Two end frames of a steel workbench are tied together low down by a pair of members, front and rear, that also carry two cabinets. This is one of them.

- Spans between the facing sides of two 40 mm square legs, 1010 mm apart.
- Its top lies 165 mm above the floor, level and flat, and the cabinets' edges bear on a strip 27.5 mm wide.
- Load: 1,320 N spread along it, with the cabinets full and one loaded drawer pulled out.
- It must stay within the legs' 40 mm width.
- The legs close off both ends, and the finished frame goes through a paint oven at about 200 °C.
- Dry indoor use.
- 2,000 a year, two to a bench.

Square tube in S235 welds well to the legs and gives the cabinets a flat seat. It is sawn square to 1010 mm and powder coated with the frame.

Taken as a simple beam, the rail sees 1,320 x 1010/8 = 167 N·m. Tube of 30 x 30 x 2 mm has a section modulus of about 1,870 mm³, so the stress is 89 MPa against a yield of 235. A 20 mm tube with the same wall would reach about 230 MPa, too close. The 30 mm width also spans the 27.5 mm bearing strip and stays inside the legs, but the 3 mm corner radii leave only 30 - 2 x 3 = 24 mm of it flat. The cabinets' edges bear on that: even if their four 1 mm sides took the whole load, they would press with only 1,320/(4 x 24 x 1) = 14 MPa.

Once its ends are closed, the hollow would trap hot air during welding and in the oven. One 4 mm hole in the underside vents it, where it can't be seen and the cabinets don't cover it.

The part in CadQuery (millimetres):

```python
"""Long rail."""

import cadquery as cq

FRAME_L = 1090
LEG, RAIL, TUBE_R = 40, 30, 3
WALL, VENT_D = 2, 4
LONG_RAIL_L = FRAME_L - 2 * LEG


def tube(side, length):
    """Square tube along x."""
    bore = (
        cq.Workplane("XY")
        .box(length, side - 2 * WALL, side - 2 * WALL)
        .edges("|X")
        .fillet(TUBE_R - WALL)
    )
    return cq.Workplane("XY").box(length, side, side).edges("|X").fillet(TUBE_R).cut(bore)


length = LONG_RAIL_L

vent = cq.Workplane("XY").circle(VENT_D / 2).extrude(-RAIL)
rail = tube(RAIL, length).cut(vent)  # vents the welded hollow

result = rail
```
